A circuit board and its cables lie on top of a 120 mm square steel beam that swings 30° up and down in a dry workshop, and they need a removable cover. Take x along the beam from its rear pin, with the front pin at 1,000 mm, and z up from the beam's axis: the cables rise to z = 110, a parallel rod above limits the cover to z = 140, and rubber blocks between x = 80 and 90 and between x = 910 and 920 close the ends. Each side of the beam has M4 threads at x = 120, 500 and 880, z = 43, and the cover's left side, seen from the rear pin, must also carry three M20 cable glands at x = 108, 150 and 850, z = 92. Thirty are made a year.

A plain U of sheet does the whole job, since the end blocks already close the ends. I fold it from 1.5 mm DC01, laser-cut with all its holes, then powder coat it.

It is 850 mm long, from x = 75 to 925, so it reaches 5 mm past each block. Its top lies at z = 114. That leaves 2.5 mm over the highest cable, and stays well under the rod.

The sides are 120 mm apart inside, to sit against the beam, and come down to z = 36. They overlap the beam by 24 mm, enough for the M4 screws at z = 43 to hold them flat through 4.5 mm holes. The screws go in from the sides, where the rod above isn't in the way. The glands have 20.4 mm holes in one side only.

CAD program (FreeCAD, mm):

```python
"""Beam cover, upside down. Its top lies at z = 0 and its sides point up. x counts from its middle, 500 ahead of the rear pin; turned over about x, its -y side is the left one."""

import FreeCAD as App
import Part
from FreeCAD import Vector

BEAM_SPAN = 1000
SHEET = 1.5
BEAM_W = 120
COVER_END, COVER_TOP, COVER_BOTTOM, COVER_SCREW_Z, COVER_SCREWS = 75, 114, 36, 43, (120, 500, 880)
COVER_W = BEAM_W + 2 * SHEET
GLAND_X = {"leads": 108, "trunk": 150, "handle": 850}
GLAND_Z = 92
GLAND_D = 20
CLEAR = {3: 3.4, 4: 4.5, 5: 5.5, 6: 6.6, 8: 9, 10: 11, 12: 13.5, 14: 15.5, 16: 17.5}


def drill(x, way, z, d):
    """A cutter for a round hole through the side that faces way along y."""
    start = Vector(x - BEAM_SPAN / 2, way * (COVER_W / 2 + SHEET), z)
    return Part.makeCylinder(d / 2, 3 * SHEET, start, Vector(0, -way, 0))


def channel(width, depth, length):
    """A U of sheet, open toward +z, bent at a radius of its thickness."""
    blocks = []
    for inset in (0, SHEET):
        y, r = width / 2 - inset, 2 * SHEET - inset
        block = Part.makeBox(length, 2 * y, depth - inset, Vector(-length / 2, -y, inset))
        bends = [e for e in block.Edges
                 if abs(e.CenterOfMass.x) < 1e-6 and abs(e.CenterOfMass.z - inset) < 1e-6]
        blocks.append(block.makeFillet(r, bends))
    return blocks[0].cut(blocks[1])


COVER_HOLES = [(x, way) for x in COVER_SCREWS for way in (-1, 1)]

part = channel(COVER_W, COVER_TOP - COVER_BOTTOM, BEAM_SPAN - 2 * COVER_END)
holes = [drill(x, way, COVER_TOP - COVER_SCREW_Z, CLEAR[4]) for x, way in COVER_HOLES]
holes += [drill(x, -1, COVER_TOP - GLAND_Z, GLAND_D + 0.4) for x in GLAND_X.values()]

result = part.cut(holes).removeSplitter()
Part.show(result)
```
